A wheelchair's footplate folds up round an 18 mm steel tube. Two clips hold it, each split through the tube's axis: the upper half belongs to the footplate, and you design the lower half of the left one.

Datum: the tube's axis and the middle of the clip, which is 24 mm wide. The footplate has M4 threads 13.7 mm ahead of and behind the axis, 6 mm toward the outside. An 8 mm stop pin stands out of the tube to 15.4 mm radius, 4.5 mm toward the chair's centre. With the plate stowed, it points forward, 31° below the split, and must stop there against your part.

A rubber liner, 8 mm wide, 3 thick and 80° long, has to be pressed on the tube from below, 6 mm toward the outside, so that the plate stays where it is put.

The rider's feet load only the upper half. Allow 300 N from the pin for a push on the stowed plate.

The cap needs a bore, a pin groove, a liner pocket and two screw seats within 24 mm. Cast in A356 by the lost-wax process, all of them come with the part, and only the two 4.5 mm screw holes are drilled.

It is half a disc of 18 mm radius with an 18.5 mm bore, so the metal leaves 0.25 mm round the tube. The pin's groove lies on the inner side, 16.3 mm in radius, which leaves 1.7 mm of wall outside it. Its end catches the pin when the plate is stowed; 300 N is little for that edge. The radius follows from the pin's end, which is flat with a 0.5 mm chamfer, so its edge reaches √(15.4² + 3.5²) = 15.8 mm. A groove of 15.7 mm would clear the middle of the end, but have its edge 0.1 mm in the wall. The tube's play can take the edge to 15.8 + 0.25 = 16.05 mm, and 16.3 mm clears that too. The pin also sweeps through the upper half, so the footplate's designer is asked to make the groove there 16.3 mm in radius as well.

The liner sits on the outer side, clear of the groove, in a pocket of 11.3 mm radius. Its inner face would be at 8.3 mm and the tube is at 9, which makes 0.7 mm, but the rubber pushes the tube up through its 0.25 mm of play against the upper half, so it stays squeezed by 0.45 mm. The flat seats for the screw heads lie 6 mm below the split and are open to the outside, within reach of a key.

The part in CadQuery (millimetres):

```python
"""Left clip cap."""

import math
import cadquery as cq

SIDES = (-1, 1)  # left, right


def polar(length, angle, start=(0, 0)):
    return (start[0] + length * math.cos(math.radians(angle)), start[1] + length * math.sin(math.radians(angle)))


FOOT_SWING = 156
ROD_D = 18
CLIP_Y, CLIP_W, CLIP_R, CLIP_SEAT = 42, 24, 18, 6
FOOT_STOP_D, FOOT_STOP_ANGLE = 8, 55 + FOOT_SWING  # open, pin and tube both bear on the footplate's own half of each clip
FOOT_GROOVE_R, FOOT_STOP_PLAY = 16.3, 0.25  # the edge of the pin's flat end reaches 15.8, and the tube has 0.25 of play
LINER_R = 11.3
LINER_W = 8
LINER_ARC = 80

FOOT_STOP_Y = CLIP_Y - 4.5
CLIP_SCREWS = [(a * 13.7, 6) for a in SIDES]  # from the clip's middle, y outward


def clip_bore():
    """The tube's bore, and the groove for the stop pin as it is cast."""
    first, last, half = FOOT_STOP_ANGLE - FOOT_SWING, FOOT_STOP_ANGLE, FOOT_STOP_D / 2
    bore = cq.Workplane("XZ").circle((ROD_D + 0.5) / 2).extrude(CLIP_W, both=True)
    start, end = polar(half, first - 90), polar(half, last + 90)
    sector = [start, polar(30, first, start), polar(40, (first + last) / 2), polar(30, last, end), end]
    middle = FOOT_STOP_Y - CLIP_Y
    reach = half + FOOT_STOP_PLAY + 0.1
    plane = cq.Workplane("XZ", origin=(0, middle, 0))
    groove = (
        plane.circle(FOOT_GROOVE_R).extrude(reach, both=True)
        .intersect(cq.Workplane("XZ", origin=(0, middle, 0)).polyline(sector).close().extrude(reach, both=True))
    )
    return bore.union(groove)


def make_right_clip_cap():
    cap = (
        cq.Workplane("XZ")
        .moveTo(-CLIP_R, 0)
        .threePointArc((0, -CLIP_R), (CLIP_R, 0))
        .close()
        .extrude(CLIP_W / 2, both=True)
        .cut(clip_bore())
    )
    for x, y in CLIP_SCREWS:  # seats for the screws' heads
        x0, x1 = x - math.copysign(4.2, x), 2 * x
        y0, y1 = y - 4.2, CLIP_W
        seat = (
            cq.Workplane("XY", origin=((x0 + x1) / 2, (y0 + y1) / 2, -CLIP_R))
            .rect(abs(x1 - x0), y1 - y0)
            .extrude(CLIP_R - CLIP_SEAT)
            .edges("|Z")
            .fillet(4)
        )
        cap = cap.cut(seat)

    edge = polar(LINER_R, 90 - LINER_ARC / 2)[0] + 0.1
    liner_y = CLIP_SCREWS[0][1]
    liner = (
        cq.Workplane("XZ", origin=(0, liner_y, 0))
        .circle(LINER_R)
        .extrude(LINER_W / 2 + 0.2, both=True)
        .intersect(cq.Workplane("XY", origin=(0, liner_y, -CLIP_R / 2)).box(2 * edge, 2 * LINER_W, CLIP_R))
    )
    holes = cq.Workplane("XY").pushPoints(CLIP_SCREWS).circle(4.5 / 2).extrude(-(CLIP_SEAT + 1))
    return cap.cut(liner).cut(holes)


result = make_right_clip_cap().mirror("XZ")
```
